This body holds the motor of a 2.2 kW router spindle, leads fan air from rear to nose outside the sealed motor, and bolts to the machine; 3,000 are needed yearly. In mm from its rear face: the stator, 78.1 across, lies at 48 to 133; a rear bearing seat (76 spigot, four M4 on 73x49) closes one end and a front housing (78.5 spigot, 8 long, four M5 on 76x47) the other, at 166; the fan cover's M4 screws lie 45 above and below the axis; the underside takes M8 screws, 10 deep, in rows 30 apart at 38, 73, 108 and 136. On top go a connector plate (four M4 on 40.5x39.5 centred at 25, 2 mm pins at 8, 12 either side), a plate with 2 mm rivets (42x67, centred at 126.5), an M4 earth screw (at 36, 13.5 aside) and a 10 mm lead sleeve (at 24, 5 aside).

Air must pass the full length outside a closed round chamber, so the section is constant and suits an extrusion; 6063-T6 extrudes well and conducts heat. A 90 x 103 mm rectangle leaves four corner ducts, about 980 mm² together, with rounded corners.

The sides are 6 mm thick at the bore. Top and bottom are 12.5 mm, so the M8 holes can be drilled 12 mm deep and stay blind.

The bore steps from 78.5 at the mouth to 78 and then 76 mm. The stator passes the mouth freely, is shrunk into the 78 mm length and stops on the step at 48. A threaded hole from below takes a set screw at the stator's middle.

On top, a well of 38 x 26 mm, 5.5 deep, gives the leads and earth terminal room under the connector. The lead hole is countersunk at the well's floor, so that no sharp edge meets the sleeve there.

CAD program (CadQuery, mm):

```python
"""Body."""

import cadquery as cq

WIDTH, HEIGHT, LENGTH, EDGE = 90, 103, 166, 1.6
BORE, BACK_BORE, MOUTH_BORE, MOUTH_L = 78, 76, 78.5, 9  # H7; the stator passes freely through the mouth and stops on the step behind
DUCT_X, DUCT_Z, DUCT_WALL, DUCT_R, DUCT_INNER_R = 25, 31, 3.5, 2.5, 12
MOUNT_HOLES = [(x, LENGTH - back) for x in (-15, 15) for back in (30, 58, 93, 128)]
MOUNT_DEPTH, END_DEPTH, TOP_DEPTH, EARTH_DEPTH, RIVET_DEPTH = 12, 15, 12, 8.5, 6  # drilled depths
PLATE_Y = 126.5
RIVET_PITCH = (42, 67)
COVER_SCREWS = [(0, 45), (0, -45)]
CORE_Y = 48
CORE_L = 85
FLANGE_PITCH = (76, 47)
SEAT_PITCH = (73, 49)
BASE_Y = 25
BASE_PITCH = (40.5, 39.5)
WINDOW_Y = 30.5
WELL_W, WELL_L, WELL_R, WELL_DEPTH, WELL_EDGE = 38, 26, 8, 5.5, 0.5  # a well under the base, for the earth terminal and the leads' slack
LEAD_HOLE, LEAD_HOLE_D, EARTH_HOLE = (5, 24), 10.2, (13.5, 36)  # the leads rise behind the winding
PINS = [(-12, 8), (12, 8)]
PIN_D = 2
PIN_DEPTH = 7.5


def corners(pitch):
    return [(sx * pitch[0] / 2, sy * pitch[1] / 2) for sx, sy in ((1, 1), (-1, 1), (-1, -1), (1, -1))]


BODY_BORE = [(MOUTH_BORE + 1, LENGTH), (MOUTH_BORE, LENGTH - 0.5), (MOUTH_BORE, LENGTH - MOUTH_L), (BORE, LENGTH - MOUTH_L - 1),
             (BORE, CORE_Y), (BACK_BORE, CORE_Y)]


def turned(outline):
    """A solid of revolution about Y from (diameter, y) points."""
    return (
        cq.Workplane("XY")
        .polyline([(d / 2, y) for d, y in outline])
        .close()
        .revolve(360, (0, 0), (0, 1))
    )


def air_ducts():
    """An air duct in each corner."""
    width = WIDTH / 2 - DUCT_WALL - DUCT_X
    height = HEIGHT / 2 - DUCT_WALL - DUCT_Z
    return (
        cq.Workplane("XZ")
        .center(DUCT_X + width / 2, DUCT_Z + height / 2)
        .rect(width, height)
        .extrude(-LENGTH)
        .edges("|Y").edges("not (<X and <Z)").fillet(DUCT_R)
        .edges("|Y").edges("<X and <Z").fillet(DUCT_INNER_R)
        .mirror("YZ", union=True)
        .mirror("XY", union=True)
    )


# The extrusion: a round motor chamber and an air duct in each corner
body = (
    cq.Workplane("XZ")
    .rect(WIDTH, HEIGHT)
    .extrude(-LENGTH)
    .edges("|Y").chamfer(EDGE)
    .cut(air_ducts())
    .cut(turned([(0, LENGTH), *BODY_BORE, (BACK_BORE, 0.5), (BACK_BORE + 1, 0), (0, 0)]))
)

well = (
    cq.Workplane("XY", origin=(0, WINDOW_Y, HEIGHT / 2))
    .rect(WELL_W, WELL_L)
    .extrude(-WELL_DEPTH)
    .edges("|Z").fillet(WELL_R)
)
body = (
    body.cut(well)
    .edges(cq.selectors.BoxSelector(
        (-WELL_W / 2 - 1, WINDOW_Y - WELL_L / 2 - 1, HEIGHT / 2 - 0.1),
        (WELL_W / 2 + 1, WINDOW_Y + WELL_L / 2 + 1, HEIGHT / 2 + 0.1),
    ))
    .chamfer(WELL_EDGE)
)

back = cq.Workplane("XZ")
front = cq.Workplane(cq.Plane((0, LENGTH, 0), (1, 0, 0), (0, 1, 0)))
top = cq.Workplane("XY", origin=(0, 0, HEIGHT / 2))
well_floor = cq.Workplane("XY", origin=(0, 0, HEIGHT / 2 - WELL_DEPTH))
bottom = cq.Workplane("XY", origin=(0, 0, -HEIGHT / 2))

body = (
    body.copyWorkplane(back)
    .pushPoints([*corners(SEAT_PITCH), *COVER_SCREWS])
    .hole(4, END_DEPTH)
    .copyWorkplane(front)
    .pushPoints(corners(FLANGE_PITCH))
    .hole(5, END_DEPTH)
)
body = (
    body.copyWorkplane(top)
    .pushPoints([(x, BASE_Y + y) for x, y in corners(BASE_PITCH)])
    .hole(4, TOP_DEPTH)
    .copyWorkplane(top)
    .pushPoints([(x, PLATE_Y + y) for x, y in corners(RIVET_PITCH)])
    .hole(2, RIVET_DEPTH)
    .copyWorkplane(top)
    .pushPoints(PINS)
    .hole(PIN_D, PIN_DEPTH)
)
body = (
    body.copyWorkplane(well_floor)
    .pushPoints([EARTH_HOLE])
    .hole(4, EARTH_DEPTH)
    .copyWorkplane(well_floor)
    .pushPoints([LEAD_HOLE])
    .cskHole(LEAD_HOLE_D, LEAD_HOLE_D + 1, 90, HEIGHT / 2)
)
body = (
    body.copyWorkplane(bottom)
    .pushPoints(MOUNT_HOLES)  # eight M8 x 10 for the machine's slide
    .circle(4)
    .cutBlind(MOUNT_DEPTH)
    .copyWorkplane(bottom)
    .pushPoints([(0, CORE_Y + CORE_L / 2)])  # the stator's set screw
    .circle(2.5)
    .cutBlind(HEIGHT / 2)
)

result = body
```
